Design one of the two legs that run out sideways from the column of a five-legged hospital stand, one to the left and one to the right. Taking the column's axis as datum, the leg meets a flat column face 40 mm away, 18 degrees off square; it lies on a base plate with M8 screws from below at 70 and 168 mm, and carries a castor with a 44 mm head and an M8 stem 11 mm long at 283 mm, whose wheel trails by 40 mm. On a bump one castor may carry the whole 26 kg of machine and arm, and the yearly need is 400.

Three M8 fixings enter from below along one line, which suits a slotted profile with nuts in its groove: no holes to drill, and the castor can be unscrewed from below. I take the 40 × 40 mm profile in 6063, saw it, and deburr it in the tumbling trough before anodising.

The inner end is mitred at 18 degrees, so that it lies flat against the column. The section is the same upside down, so the same piece turned over serves the other side. The outer end is square, 315 mm from the column's axis, which leaves 10 mm of leg beyond the castor's head. Along its middle the leg measures 273 mm.

With the wheel trailing outward, 255 N acts 323 mm from the axis, and the leg levers about its inner end at 42 mm. The outer screw takes 255 × 281 / 126 = 570 N, which an M8 slot nut holds easily.

CAD program (build123d, mm):

```python
"""Side leg. x runs outward, with x = 0 at the outer end and the column's axis at x = -315; y = z = 0 is the middle of the profile."""

import functools
import math
from build123d import *

CORE = {3: 2.5, 4: 3.3, 5: 4.2, 6: 5, 8: 6.8}
PROFILE, PROFILE_R = 40, 4
GROOVE_W, GROOVE_LIP, GROOVE_DEEP, GROOVE_ROOM = 8.2, 4.5, 12.2, 20
STRIP_W, STRIP_T = 10, 0.8
LEG_R = 315
SIDE_MITRE = 18
COLUMN_W = 80


def sin(degrees):
    return math.sin(math.radians(degrees))


def cos(degrees):
    return math.cos(math.radians(degrees))


def outline(points, plane=Plane.XY):
    """A closed outline; a third number rounds that corner."""
    with BuildSketch() as sketch:
        with BuildLine():
            Polyline(*[p[:2] for p in points], close=True)
        make_face()
        for x, y, radius in (p for p in points if len(p) > 2):
            fillet(sketch.vertices().sort_by_distance((x, y, 0))[0], radius)
    face = sketch.face()
    return plane * (face if face.normal_at().Z > 0 else -face)


def groove():
    """Groove 8, open toward +x, with the profile's face at x = 0."""
    half = [(1, STRIP_W / 2 + 0.2), (-STRIP_T, STRIP_W / 2 + 0.2), (-STRIP_T, GROOVE_W / 2), (-GROOVE_LIP, GROOVE_W / 2), (-GROOVE_LIP, GROOVE_ROOM / 2, 1),
            (-6.8, GROOVE_ROOM / 2, 1), (-GROOVE_DEEP, 4.6, 1)]
    return outline(half + [(x, -y, *r) for x, y, *r in half[::-1]])


def leg_section():
    with BuildSketch() as section:
        RectangleRounded(PROFILE, PROFILE, PROFILE_R)
        with PolarLocations(PROFILE / 2, 4):
            add(groove(), mode=Mode.SUBTRACT)
        with GridLocations(PROFILE - 10, PROFILE - 10, 2, 2):
            RectangleRounded(5, 5, 1.5, mode=Mode.SUBTRACT)
        Circle(CORE[8] / 2, mode=Mode.SUBTRACT)
    return section.face()


def leg_length(face, mitre):
    """Along the middle of a leg that meets a face of the column at that angle."""
    return LEG_R - face / cos(mitre)


@functools.cache
def make_side_leg():
    with BuildPart() as leg:
        extrude(Plane.YZ * leg_section(), -LEG_R)
        split(bisect_by=Plane((-leg_length(COLUMN_W / 2, SIDE_MITRE), 0, 0), z_dir=(cos(SIDE_MITRE), -sin(SIDE_MITRE), 0)))
    return leg.part


result = make_side_leg()
```
